This is the backbone of a floor rail that carries two robots, under a cover 4.00 m long and 325 mm deep inside. Measured from the beam's middle, two 3.8 m guide rails run along its front on steel pads, 102 mm above and below mid-height, with M8 screws into the pads every 80 mm. A gear rack on top takes M6 screws every 267 mm and 6 mm pins, 36 mm behind the centre line. End stops stand on top 1,780 mm out, each with two M10 screws and two 10 mm pins. Cover brackets and a cable tray hang on the rear with M8 screws. Four legs stand beneath at -1,595, -850, 630 and 1,595 mm. Each robot and carriage weighs 290 kg loaded and twists the beam with 1.8 kN m, which may move a tool 2 m out by 0.5 mm at most. We build 100 a year.

Twist decides this part. A closed 300 × 150 × 10 tube has a torsion constant of about 77 million mm⁴. One robot midway between the inner legs, 1,480 mm apart, turns it 0.0001 rad, or 0.2 mm at 2 m; two together stay below 0.4 mm. An open channel of the same outline and wall would be about 380 times softer. Sag is only some 0.02 mm.

Stock hollow section in S235 welds readily to legs and pads. It is sawn to 3,790 mm, so it ends inside the cover, and then drilled. The 10 mm wall gives eight turns to an M8 thread and more than six to an M10, so no nuts are needed inside a tube nobody can reach into. The rack's and end stops' dowel holes are reamed 0.02 mm under size to hold their pins. The two front rows of M8 threads only continue the pads' own. The sawn edges are broken 0.3 mm.

The part in CadQuery (millimetres):

```python
"""Beam."""

import cadquery as cq

BOTH = (1, -1)
PRESS = 0.02  # the reamer's undersize where an m6 dowel stays
EDGE_BREAK = 0.3  # cut edges that a hand meets are dressed before painting


def mirrored(*points):
    return [(a, s * b) for a, b in points for s in (BOTH if b else (1,))]


PINION_MODULE, PINION_TEETH = 2, 30
GUIDE_L, GUIDE_PITCH, GUIDE_SCREW = 3800, 80, 8  # ISO 12090, size 30
SECTION_L = 1000
SECTIONS = 4
SECTION_X = [(k - (SECTIONS - 1) / 2) * SECTION_L for k in range(SECTIONS)]
BEAM_L, BEAM, BEAM_Y, BEAM_Z = 3790, (150, 300, 10, 20), 100, 180  # EN 10219: deep, high, wall, corner
BEAM_MID = BEAM_Y + BEAM[0] / 2
BEAM_MID_Z = BEAM_Z + BEAM[1] / 2
GUIDE_Z = (228, 432)
BRACKET_X = 350
BRACKET_SCREW_Z = (365, 445)
TRAY_X = -115
TRAY_SCREW_X, TRAY_SCREW_Z = (-570, -190, 190, 570), 214
RACK_SCREW_Y = 13
RACK_PITCH = 267
RACK_SCREWS = 12
RACK_PAD_X = [4 * RACK_PITCH * k for k in (-1, 0, 1)]
DRIVE_X = -80
DRIVE_Y = 168
RACK_Y = DRIVE_Y + PINION_MODULE * PINION_TEETH / 2
STOP_X = 1780
STOP_Y = 160
STOP_SCREWS = mirrored((12, 28))
STOP_DOWELS = mirrored((-12, 28))


def guide_holes(length, pitch):
    count = int((length - 20) // pitch) + 1
    return [(k - (count - 1) / 2) * pitch for k in range(count)]


# Front and top holes are (x, z) and (x, y); rear holes are (z, x)
BEAM_FRONT_HOLES = [(x, z - BEAM_MID_Z) for z in GUIDE_Z for x in guide_holes(GUIDE_L, GUIDE_PITCH)]
BEAM_STOP_HOLES = [(s * (STOP_X - x), STOP_Y + y - BEAM_MID) for s in BOTH for x, y in STOP_SCREWS]
BEAM_STOP_PINS = [(s * (STOP_X - x), STOP_Y + y - BEAM_MID) for s in BOTH for x, y in STOP_DOWELS]
RACK_HOLE_Y = RACK_Y + RACK_SCREW_Y - BEAM_MID
BEAM_HOLES = [(DRIVE_X + (k - (RACK_SCREWS - 1) / 2) * RACK_PITCH, RACK_HOLE_Y) for k in range(RACK_SCREWS)]
BEAM_RACK_PINS = [(DRIVE_X + x + s * RACK_PITCH, RACK_HOLE_Y) for x in RACK_PAD_X for s in BOTH]
BEAM_REAR_HOLES = [(z - BEAM_MID_Z, x + s * BRACKET_X) for x in SECTION_X for s in BOTH for z in BRACKET_SCREW_Z]
BEAM_TRAY_HOLES = [(TRAY_SCREW_Z - BEAM_MID_Z, TRAY_X + x) for x in TRAY_SCREW_X]


def hollow_section(size, length):
    width, height, wall, corner = size
    outer = cq.Workplane("XY").box(length, width, height).edges("|X").fillet(corner)
    inner = (
        cq.Workplane("XY")
        .box(length, width - 2 * wall, height - 2 * wall)
        .edges("|X")
        .fillet(corner - wall)
    )
    return outer.cut(inner)


WALL = BEAM[2]
top = cq.Workplane("XY", origin=(0, 0, BEAM[1] / 2))
front = cq.Workplane("XZ", origin=(0, -BEAM[0] / 2, 0))
rear = cq.Workplane("ZX", origin=(0, BEAM[0] / 2, 0))

beam = hollow_section(BEAM, BEAM_L).faces("<X or >X").edges().chamfer(EDGE_BREAK)

# Rack and end stops
beam = (
    beam.copyWorkplane(top)
    .pushPoints(BEAM_HOLES)
    .hole(6, WALL)
    .pushPoints(BEAM_RACK_PINS)
    .hole(6 - PRESS, WALL)
    .pushPoints(BEAM_STOP_HOLES)
    .hole(10, WALL)
    .pushPoints(BEAM_STOP_PINS)
    .hole(10 - PRESS, WALL)
)

# Guide rails
beam = beam.copyWorkplane(front).pushPoints(BEAM_FRONT_HOLES).hole(GUIDE_SCREW, WALL)

# Brackets and cable tray
beam = beam.copyWorkplane(rear).pushPoints(BEAM_REAR_HOLES + BEAM_TRAY_HOLES).hole(8, WALL)

result = beam
```
